This part turns on the base of a small robot arm and carries its shoulder; measure from the base axis at table level, x forward, y left, z up. Below, it sits on a reducer output (76 mm pilot, face at z 193, twelve M4 on a 57 mm circle, 5 mm dowel, 127 N m peak) through which a 24 mm cable tube rises, and it must meet a 16 mm stop post 105 mm behind the axis, standing from z 181 to 200, just past 170° of turn either way, and take a 4 mm gauge pin straight through its back, 99 mm from the axis, that sets its angle on the base at 20° of turn to the left, clear of the post; the shoulder axis is at x 20, z 345, where a reducer (90 mm body, twelve M4 on 102 mm, 178 N m peak) seats at y 33.5 and drives an arm with a 61.5 mm end radius, filling y −45 to 32.5 and swinging from 50° below level in front, over the top, to 10° above level behind, where its upper side, which bulges to 83 mm from its centre line, comes underneath. It also houses a 60 mm square motor, 110 mm long with its last 22 mm a 40 mm round cap, at x −34, z 236 with its face at y 56, and takes a bolted bearing plate at y −46, with a window for the motor's end; 1,500 are needed a year, for dry indoor use.

The column needs a closed room for the motor under an open saddle for the arm. At 1,500 a year that suits a gravity die casting in A356, tempered to T6, with one sand core and milled seats.

The left cheek carries the shoulder reducer. The right side stays open at y −46, so the arm can be fitted before the bearing plate closes it. The saddle floor lies at z 273, 72 mm below the shoulder axis, which leaves 10.5 mm under the arm's end, but only 4.6 mm under its bulging upper side when it lies back to its limit. Ahead of x 18 it falls at 34° to let the arm dip below level.

The floor over the base reducer is 6 mm thick under the screw heads. A steel ring, 65 mm across and 1.5 mm thick, must lie between heads and floor: on the bare casting, 5,600 N on the 22.6 mm² under each head would press 248 MPa, over the alloy's yield of 185 MPa. Twelve M4 screws at 5.6 kN hold 12 × 5,600 × 0.15 × 0.0285 = 287 N m, over twice the peak. A 70 mm opening in the saddle lets the driver reach them.

The stop lug is 18 mm wide, and its flanks run into the skirt with 8 mm radii.

The model, in build123d:

```python
"""Column."""

import math
from collections import namedtuple
from functools import cache
from build123d import *

SHOULDER = (20, 345)  # A2 ahead of A1 and above the table
ARM_LENGTH = 260
ELBOW_OFFSET = 20
DRAFT = 2
WALL = 5
CAST_FILLET = 3
JOINT_GAP = 1
GATE_POCKET = (8, 0.6)  # room in the seat of a large cover for the stub of its gate
DOWEL_SLOT = 1
BASE_HEIGHT = 181
BASE_RADIUS = 93
SKIRT_BOTTOM, CHEEK_RADIUS = BASE_HEIGHT + JOINT_GAP, 60
COLUMN_ROWS = [(SKIRT_BOTTOM - 25, -70, 30, 93, 93), (204, -76, 40, 93, 93), (216, -80, 46, 88, 99), (238, -80, 46, 71, 107), (265, -76, 46, 54, 107), (292, -66, 56, 36, 107), (320, -55, 75, 20, 130)]
CHEEK_RIGHT, CHEEK_LEFT, COLUMN_RIM = -46, 33.5, 56
COLUMN_HALF = 85
SADDLE, SADDLE_KNEE, SADDLE_SLOPE = 273, 18, 34
SADDLE_PROFILE = [(-110, SADDLE), (SADDLE_KNEE, SADDLE), (110, SADDLE - (110 - SADDLE_KNEE) * math.tan(math.radians(SADDLE_SLOPE))), (110, 425), (-110, 425)]
FRONT_LUG = [(80, 185), (115, 185), (115, 196), (97, 201), (89, 211), (80, 211)]
REAR_LUG = [(-116, 206), (-74, 206), (-74, 218), (-116, 218)]
LUG_HALF, LUG_BLEND = 9, 8
NOSE = 120
Gear = namedtuple("Gear", "name ratio rated peak drag grams flange thick circle count screw body depth face length bore out out_circle out_count out_screw hub hub_circle hub_count hub_screw spigot")
GEAR_25 = Gear("hollow high-torque unit 25", 50, 51, 127, 0.56, 2000, 115, 9, 102, 12, 4, 90, 27.5, 21, 54.5, 29, 76, 57, 12, 4, 43, 37, 6, 3, 31)
GEAR_LIFT = GEAR_25._replace(name="high-torque unit 25, oil-filled", ratio=80, rated=82, peak=178, drag=0.25, bore=0, hub=30, hub_circle=20, hub_count=4, spigot=8)
GEAR_20 = Gear("hollow high-torque unit 20", 50, 33, 73, 0.36, 1350, 95, 8, 84, 12, 3, 74, 25.5, 19, 50.5, 21, 62, 46, 8, 4, 35, 29, 6, 3, 23)
GEAR_17 = Gear("hollow unit 17", 30, 8.8, 16, 0.3, 980, 84, 7, 74, 12, 3, 64, 28.5, 20, 55.5, 19, 54, 40, 12, 3, 31, 25.4, 6, 2.5, 21)
GEAR_BEND = Gear("flat unit 14 for an input shaft", 80, 5.4, 16, 0.04, 330, 68, 4, 61, 8, 3, 54, 0, 23, 23.5, 0, 34, 24, 6, 3, 18, 0, 0, 0, 8)
GEAR_ROLL = GEAR_BEND._replace(name="flat gearhead 14", ratio=50, rated=3.7, peak=12, drag=0.05, grams=380, out_circle=12.5, out_count=4)
PILOT_DEPTH = 2
OUTPUT_DOWELS = {4: (5, 10), 3: (3, 8)}
Motor = namedtuple("Motor", "watts torque amps grams frame stator brake encoder cap pilot circle ears screw flange plate shaft reach nose")
MOTOR_400 = Motor(400, 1.27, 2.5, 1550, 60, 58, 30, 22, 40, 50, 70, 4, 4, 6, 4, 14, 17, 19)
MOTOR_200 = MOTOR_400._replace(watts=200, torque=0.64, amps=1.5, grams=1150, stator=45)
MOTOR_50 = Motor(50, 0.16, 0.6, 450, 40, 32, 24, 16, 34, 30, 46, 4, 3, 5, 3, 8, 15, 17)
MOTOR_100 = MOTOR_50._replace(watts=100, torque=0.32, amps=0.9, grams=560, stator=44, cap=30, ears=2, plate=5, reach=11, nose=15.8)
Drive = namedtuple("Drive", "gear motor small large teeth width heading")
DRIVES = {1: Drive(GEAR_25, MOTOR_400, 36, 50, 73, 9, 0), 2: Drive(GEAR_LIFT, MOTOR_400, 42, 40, 122, 9, 243.5), 3: Drive(GEAR_20, MOTOR_200, 30, 46, 135, 9, 170.5),
          4: Drive(GEAR_17, MOTOR_100, 19, 36, 48, 6, 124), 5: Drive(GEAR_BEND, MOTOR_50, 32, 24, 92, 6, 190), 6: Drive(GEAR_ROLL, MOTOR_50, 1, 1, 0, 0, 0)}
BELT_PITCH = 3
SEAT = {1: 172, 2: CHEEK_LEFT, 3: 39.5, 4: NOSE + JOINT_GAP + PILOT_DEPTH - GEAR_17.face, 5: 49.5, 6: 40}  # where each reducer's z = 0 lies along its axis
LINERS = {1: (24, 1.5, 88, 42, 34, 2), 4: (18, 1, 75, 33, 26, 5)}  # cable tubes: diameter, wall, length, flange, screw circle, flange thickness
GAUGE = 4
GAUGE_RADIUS = {1: 99, 2: 48, 3: 41, 4: 47.5, 5: 31, 6: 20.25}
PITCH = {2.5: 0.45, 3: 0.5, 4: 0.7, 5: 0.8, 6: 1, 8: 1.25}
CLEARANCE = {2.5: 2.9, 3: 3.4, 4: 4.5, 5: 5.5, 6: 6.6, 8: 9}


def polar(radius, angle, centre=(0, 0)):
    return centre[0] + radius * math.cos(math.radians(angle)), centre[1] + radius * math.sin(math.radians(angle))


def ring(circle, count, start=0, centre=(0, 0)):
    return [polar(circle / 2, start + 360 * k / count, centre) for k in range(count)]


def pitch_radius(teeth):
    return teeth * BELT_PITCH / (2 * math.pi)


def belt_span(drive):
    """Distance between the pulleys at which the belt is tight, and the slant of its runs in radians."""
    large, small, span = pitch_radius(drive.large), pitch_radius(drive.small), 50
    for _ in range(20):
        slant = math.asin((large - small) / span)
        span = (drive.teeth * BELT_PITCH - large * (math.pi + 2 * slant) - small * (math.pi - 2 * slant)) / (2 * math.cos(slant))
    return span, slant


Holes = namedtuple("Holes", "kind d depth spots out pitch along", defaults=[0, None])
WAYS = {"+X": (1, 0, 0), "-X": (-1, 0, 0), "+Y": (0, 1, 0), "-Y": (0, -1, 0), "+Z": (0, 0, 1), "-Z": (0, 0, -1)}
LEAD_IN, TAP_RUNOUT, SUNK_HEAD = 0.5, 2.5, 2.24  # chamfer; pitches drilled past a thread; countersink over screw diameter
CENTRE = [(0, 0)]


def holes(kind, d, depth, face, level, spots, pitch=0):
    """Holes in the face that looks along an axis at level; spots are given in the two other coordinates."""
    k = "XYZ".index(face[1])
    return Holes(kind, d, depth, [(*s[:k], level, *s[k:]) for s in spots], WAYS[face], pitch)


def flange_spots(gear, centre=(0, 0)):
    return ring(gear.circle, gear.count, 0, centre)


def output_spots(gear, centre=(0, 0)):
    return ring(gear.out_circle, gear.out_count, 180 / gear.out_count, centre)


def dowel_slot(d, depth, face, level, spot, pivot=(0, 0)):
    """It points at the pilot or the other dowel, so its flanks clock the piece whatever the distance between the two"""
    here, there = holes("slot", d, depth, face, level, [spot, pivot]).spots
    return Holes("slot", d, depth, [here], WAYS[face], along=(Vector(there) - Vector(here)).normalized())


def output_slot(gear, face, level, depth):
    return dowel_slot(OUTPUT_DOWELS[gear.out_screw][0], depth, face, level, (gear.out_circle / 2, 0))


def liner_spots(axis):
    return ring(LINERS[axis][4], 2, 90)


ELBOW_AXIS, ROLL_AXIS = (ARM_LENGTH, 0), (0, ELBOW_OFFSET)
MOTOR_AT = {n: polar(belt_span(DRIVES[n])[0], DRIVES[n].heading, centre) for n, centre in {1: (0, 0), 2: SHOULDER, 3: ELBOW_AXIS, 4: ROLL_AXIS, 5: (0, 0)}.items()}
PLATE_EARS = {1: [(38, -59), (38, 59)], 2: [(4, 222), (4, 250), (-45, 277)], 3: [(122, 64), (156, 40), (156, 2)], 4: [(12, 59), (26, 59)], 5: [(-105, 11), (-84, 11)]}
WEB = 6  # metal under the heads of the output screws
COLUMN_UNDER = SEAT[1] + GEAR_25.face - PILOT_DEPTH
COLUMN_FLOOR = COLUMN_UNDER + PILOT_DEPTH + WEB
COLUMN_BAY = [(-69, COLUMN_FLOOR + 1.5), (62, COLUMN_FLOOR + 1.5), (38, 236), (34, 254), (15, SADDLE - WALL), (-69, SADDLE - WALL)]
FLOOR_FACING = (16, 33)  # cutter diameter; how far it goes from the axis
SADDLE_PORT = (70, (0, -2.5))
SHEET_BEND = 8
CHEEK_SCREWS, CHEEK_DOWELS = [(46, 217), (30, 236), (4, 267), (-28, 267), (-56, 267)], [(-42, 267), (28, 251)]
COLUMN_COVER_SCREWS = [(-33, 315), (26, 285), (-57, 198), (60, 203)]
COLUMN_GATE = (SHOULDER[0], 403.5)
COLUMN_HOLES = {
    "output pilot": holes("seat", GEAR_25.out, PILOT_DEPTH, "-Z", COLUMN_UNDER, CENTRE),
    "liner seat": holes("seat", LINERS[1][0], WEB + 2, "-Z", COLUMN_UNDER + PILOT_DEPTH, CENTRE),
    "liner screws": holes("tap", 3, WEB + 2, "-Z", COLUMN_UNDER + PILOT_DEPTH, liner_spots(1)),
    "output screws": holes("drill", 4.5, WEB + 2, "-Z", COLUMN_UNDER + PILOT_DEPTH, output_spots(GEAR_25)),
    "output dowel": output_slot(GEAR_25, "-Z", COLUMN_UNDER + PILOT_DEPTH, WEB + 1),
    "gauge": holes("ream", GAUGE, REAR_LUG[2][1] - REAR_LUG[0][1], "-Z", REAR_LUG[0][1], [(-GAUGE_RADIUS[1], 0)]),
    "reducer seat": holes("seat", GEAR_25.body, COLUMN_RIM - SEAT[2] + 0.5, "-Y", SEAT[2], [SHOULDER]),
    "reducer screws": holes("tap", 4, 9, "-Y", SEAT[2], flange_spots(GEAR_25, SHOULDER)),
    "cheek plate screws": holes("tap", 4, 12, "-Y", CHEEK_RIGHT, CHEEK_SCREWS),
    "cheek plate dowels": holes("ream", 4, 6, "-Y", CHEEK_RIGHT, CHEEK_DOWELS),
    "motor plate screws": holes("tap", 4, 12, "+Y", COLUMN_RIM, PLATE_EARS[2]),
    "cover screws": holes("tap", 4, 12, "+Y", COLUMN_RIM, COLUMN_COVER_SCREWS),
    "gate relief": holes("bore", *GATE_POCKET, "+Y", COLUMN_RIM, [COLUMN_GATE]),
    "lid screws": holes("tap", 3, WALL + 1, "+Z", SADDLE, [(-43, -24), (-43, 14)]),
    "lug screw": holes("tap", 5, 13, "+Z", REAR_LUG[2][1], [(-107, 0)])}


def polygon(corners, radius=0):
    with BuildSketch() as face:
        Polygon(*corners, align=None)
        if radius:
            fillet(face.vertices(), radius)
    return face.sketch


def disc(diameter, centre=(0, 0)):
    return Face(Wire.make_circle(diameter / 2, Plane(Vector(*centre))))


def oblong(u0, u1, v0, v1, radius=0):
    return polygon([(u0, v0), (u1, v0), (u1, v1), (u0, v1)], radius)


def across(face, y0, y1, taper=0, edge=0):
    """A side view (x, z) extruded from y0 to y1, drawn in by taper, its far edge rounded."""
    with BuildPart() as body:
        with BuildSketch(Plane.XZ.offset(-y0)):
            add(face)
        way = (0, math.copysign(1, y1 - y0), 0)
        extrude(amount=abs(y1 - y0), dir=way)
        if taper:
            draft(body.faces().filter_by(Plane.XZ, reverse=True), Plane((0, y0, 0), z_dir=way), taper)
        if edge:
            fillet(body.faces().sort_by(Axis((0, 0, 0), way))[-1].edges(), edge)
    return body.part


def both_ways(face, y0, y1, taper=DRAFT, edge=0):
    """The same, drawn in to both sides of the parting plane y = 0."""
    return across(face, 0, y0, taper, edge) + across(face, 0, y1, taper, edge)


def bay(face, y0, y1):
    """A cored room between two walls, with fillets to both."""
    return across(face, (y0 + y1) / 2, y0, edge=CAST_FILLET) + across(face, (y0 + y1) / 2, y1, edge=CAST_FILLET)


def upright(face, z0, z1, taper=0):
    """A plan extruded from z0 to z1."""
    with BuildPart() as body:
        with BuildSketch(Plane.XY.offset(z0)):
            add(face)
        way = (0, 0, math.copysign(1, z1 - z0))
        extrude(amount=abs(z1 - z0), dir=way)
        if taper:
            draft(body.faces().filter_by(Plane.XY, reverse=True), Plane((0, 0, z0), z_dir=way), taper)
    return body.part


def zone(x=(-500, 500), y=(-500, 500), z=(-500, 500)):
    x, y, z = sorted(x), sorted(y), sorted(z)
    return Solid.make_box(x[1] - x[0], y[1] - y[0], z[1] - z[0], Plane((x[0], y[0], z[0])))


def rod(diameter, start, end):
    along = Vector(end) - Vector(start)
    return Solid.make_cylinder(diameter / 2, along.length, Plane(Vector(start), z_dir=along))


def rod_y(diameter, spot, y0, y1):
    return rod(diameter, (spot[0], y0, spot[1]), (spot[0], y1, spot[1]))


def turned(profile):
    """A solid of revolution about z from (diameter, z) corners."""
    with BuildPart() as body:
        with BuildSketch(Plane.XZ):
            Polygon(*[(d / 2, z) for d, z in profile], align=None)
        revolve(axis=Axis.Z)
    return body.part


def pitch_of(group):
    return group.pitch or PITCH[group.d]


def slot_mouth(group):
    with BuildSketch(Plane(group.spots[0], x_dir=group.along, z_dir=group.out)) as mouth:
        SlotCenterToCenter(DOWEL_SLOT, group.d)
    return mouth.sketch.face()


def hole_bodies(*groups):
    """What the tools take out for these groups of holes."""
    bodies = []
    for group in groups:
        d, depth = group.d, group.depth
        if group.kind == "slot":
            bodies.append(Solid.extrude(slot_mouth(group), Vector(group.out) * -depth))
            continue
        if group.kind == "tap":
            core, end = d - pitch_of(group), depth + TAP_RUNOUT * pitch_of(group)
            side = [(d, 0), (d, -depth), (core, -depth), (core, -end)]
        elif group.kind == "seat":
            side = [(d + 2 * LEAD_IN, 0), (d, -LEAD_IN), (d, -depth)]
        elif group.kind == "lead":
            side = [(d + 2 * depth, 0), (d, -depth)]
        elif group.kind == "sunk":
            side = [(SUNK_HEAD * d, 1), (SUNK_HEAD * d, 0), (CLEARANCE[d], (CLEARANCE[d] - SUNK_HEAD * d) / 2), (CLEARANCE[d], -depth)]
        elif group.kind == "ream":
            side = [(d, 0), (d, -depth), (d - 0.2, -depth), (d - 0.2, -depth - 1)]
        else:
            side = [(d, 0), (d, -depth)]
        tool = turned([(0, side[0][1]), *side, (0, side[-1][1])])
        bodies += [Plane(spot, z_dir=group.out) * tool for spot in group.spots]
    return bodies


def evened(rows, count=22):
    """Rows at even steps, on curves through the given ones that never overshoot them."""
    steps = [math.hypot(b[0] - a[0], max(abs(v - u) for u, v in zip(a[1:4], b[1:4]))) for a, b in zip(rows, rows[1:])]
    rates = [[(v - u) / h for u, v in zip(a, b)] for a, b, h in zip(rows, rows[1:], steps)]
    slopes = [rates[0], *([2 * p * q / (p + q) if p * q > 0 else 0 for p, q in zip(a, b)] for a, b in zip(rates, rates[1:])), rates[-1]]
    out = []
    for i in range(count):
        s, k = i * sum(steps) / (count - 1), 0
        while k < len(steps) - 1 and s > steps[k]:
            s, k = s - steps[k], k + 1
        t, h = s / steps[k], steps[k]
        out.append([(1 + 2 * t) * (1 - t) ** 2 * a + t * (1 - t) ** 2 * h * p + t * t * (3 - 2 * t) * b + t * t * (t - 1) * h * q
                    for a, b, p, q in zip(rows[k], rows[k + 1], slopes[k], slopes[k + 1])])
    return out


def blended(a, b, blend):
    """The larger of two sizes, eased over blend."""
    return max(a, b) + max(blend - abs(a - b), 0) ** 2 / (4 * blend)


def column_section(z, back, front, half, cone, left_reach, right_reach):
    """The column's plan at z: two flat cheeks that flow out of the round cone."""
    middle, long, edges = (back + front) / 2, (front - back) / 2, []
    reach = lambda radius, t: math.sqrt(max(radius ** 2 - (middle * math.sin(t)) ** 2, 0)) - middle * math.cos(t)
    for side, limit in ((1, left_reach), (-1, right_reach)):
        points = []
        for k in range(19):
            t = math.atan2(half * math.sin(k * math.pi / 18), long * math.cos(k * math.pi / 18))
            cheek = (abs(math.cos(t) / long) ** 5 + abs(math.sin(t) / half) ** 5) ** -0.2
            cheek -= drawn_in(cheek * math.sin(t)) * abs(math.cos(t))
            r = -blended(-cheek, -reach(limit, t), 8)
            r = min(blended(r, reach(cone, t), 14), reach(limit, t)) if cone > abs(middle) + 8 else r
            points.append(Vector(middle + r * math.cos(t), side * r * math.sin(t) if 0 < k < 18 else 0, z))
        edges.append(Edge.make_spline(points, parameters=list(range(19))))
    return Wire(edges)


@cache
def column_skin(wall=0):
    """Skirt, cone, cheeks and both covers as one body; with wall, the room inside."""
    x, z = SHOULDER
    radius, half = CHEEK_RADIUS - wall, COLUMN_HALF - wall
    rows = [(h - (wall if k == 0 else 0.4 * wall), back + wall, front - 1.1 * wall, half, cone - wall, left - wall, (left if left > 110 else BASE_RADIUS) - wall) for k, (h, back, front, cone, left) in enumerate(COLUMN_ROWS)]
    for angle in (0, 20, 35, 50, 62, 72, 80, 85):
        out, up = polar(1, angle)
        rows.append((z + radius * up, x - radius * out - 4 * (angle == 0), x + radius * out, half * (1 - up ** 5) ** 0.2, 0, 150, 150))
    return Solid.make_loft([column_section(*row) for row in evened(rows, 32)])


def drawn_in(y):
    return abs(y) * math.tan(math.radians(DRAFT))


@cache
def column_body():
    with BuildPart() as body:
        add(column_skin() & zone(y=(CHEEK_RIGHT, COLUMN_RIM), z=(SKIRT_BOTTOM, 500)))
        add(both_ways(polygon(REAR_LUG, 2), -LUG_HALF, LUG_HALF, edge=1))
        root = LUG_HALF + LUG_BLEND  # the front lug's flanks flow into the skirt
        flanks = [upright(oblong(BASE_RADIUS - 3, 150, *sorted((side * LUG_HALF, side * 50)), LUG_BLEND), SKIRT_BOTTOM, SADDLE) for side in (1, -1)]
        add(both_ways(polygon(FRONT_LUG, 2), -root, root) - flanks)
    return body.part


def saddle_gap(stock=0):
    """The link arm swings in here; the seat of reducer 2 stands a little proud."""
    return across(polygon(SADDLE_PROFILE, SHEET_BEND), CHEEK_RIGHT - 20, CHEEK_LEFT + 1) - rod_y(GEAR_25.flange - 2, SHOULDER, CHEEK_LEFT - stock, CHEEK_LEFT + 2)


@cache
def column_room():
    """The bay of motor 2 with its windows, and the hollow under the skirt"""
    x, z = MOTOR_AT[2]
    with BuildPart() as room:
        add(bay(polygon(COLUMN_BAY, 8), CHEEK_RIGHT + 10, COLUMN_RIM - 10))
        add(across(oblong(-65, 22, COLUMN_FLOOR + 3, 261, 8), CHEEK_RIGHT - 20, 0))
        add(across(oblong(x - 32, x + 32, z - 32.5, z + 32.5, 7), 0, COLUMN_RIM + 20))
        add(upright(disc(*SADDLE_PORT), 240, SADDLE + 5))
        add(upright(disc(2 * (BASE_RADIUS - 6)), SKIRT_BOTTOM - 18, COLUMN_UNDER))
    return room.part


cutter, reach = FLOOR_FACING
with BuildPart() as column:
    add(column_body())
    add(saddle_gap(), mode=Mode.SUBTRACT)
    add(column_room(), mode=Mode.SUBTRACT)
    with BuildSketch(Plane.XZ.offset(-reach)):  # flat seat for the output screws
        with Locations((0, COLUMN_FLOOR + cutter / 2)):
            SlotCenterToCenter(2 * reach, cutter)
    extrude(amount=reach - CHEEK_RIGHT, mode=Mode.SUBTRACT)
    add(hole_bodies(*COLUMN_HOLES.values()), mode=Mode.SUBTRACT)

result = column.part
```
